The rear roof of a machine tool's enclosure is one large sheet-steel panel, and is lifted off by two eye bolts. Each bolt needs something to screw into.

- The roof is 2 mm steel and is not pierced at these places; it must stay tight.
- The eye bolt is M12 with a shank of 20 mm. Its collar has a diameter of 30 and must be supported all round.
- The two places lie 640 apart. The roof weighs about 25 kg, and a slanting sling may pull sideways.
- In the worst case one eye carries everything. The hook bears 43 above the seat of the bolt's collar.
- Indoors. 120 a year.

Two millimetres of sheet can't hold an M12 thread, so a boss on a round foot plate is welded on top of the roof. The boss is turned from S235 bar: 30 in diameter, 25 high to take the shank of 20, with a bore for the M12 thread right through. The plate is 90 in diameter and 5 thick, also of S235, which welds well to the sheet. It is welded all round to boss and roof.

The boss has the diameter of the eye bolt's collar, which thus sits fully on the end face. This also leaves 9 of wall round the thread and gives a weld 94 long round the boss. The plate's own weld is 283 long, and spreads the pull into the thin sheet. The bore ends on the unbroken plate, and the roof under it isn't pierced, so nothing can leak through.

If one eye takes all 25 kg and is pulled straight sideways, the foot of the boss sees 250 N x (25 + 43) mm / 2,580 mm³ = 7 MPa. The boss itself is therefore far from its limit. The thin roof is what sets the plate and the low height. Round a plain boss of 30, 50 high and without a plate, the same pull bends the 2 mm sheet with 6 x 250 N x (50 + 43) mm / (2π x 15 mm x (2 mm)²) = 370 MPa, and its soft steel, DC01, may yield at 140: the roof would be bent for good. A boss 25 high without a plate still gives 271 MPa.

With the boss 25 high on its plate of 90, the sheet sees 6 x 250 N x (25 + 5 + 43) mm / (2π x 45 mm x (2 mm)²) = 97 MPa, which is below the 140.

The part in CadQuery (millimetres):

```python
"""Eye boss."""

import cadquery as cq

BOSS_H = 25
FOOT_D, FOOT_T = 90, 5  # plate that spreads the pull into the thin roof

bore = 12
outside = 30
width = BOSS_H

result = cq.Workplane("XY").circle(FOOT_D / 2).extrude(FOOT_T)
result = result.faces(">Z").workplane().circle(outside / 2).circle(bore / 2).extrude(width)  # the bore ends on the plate
```
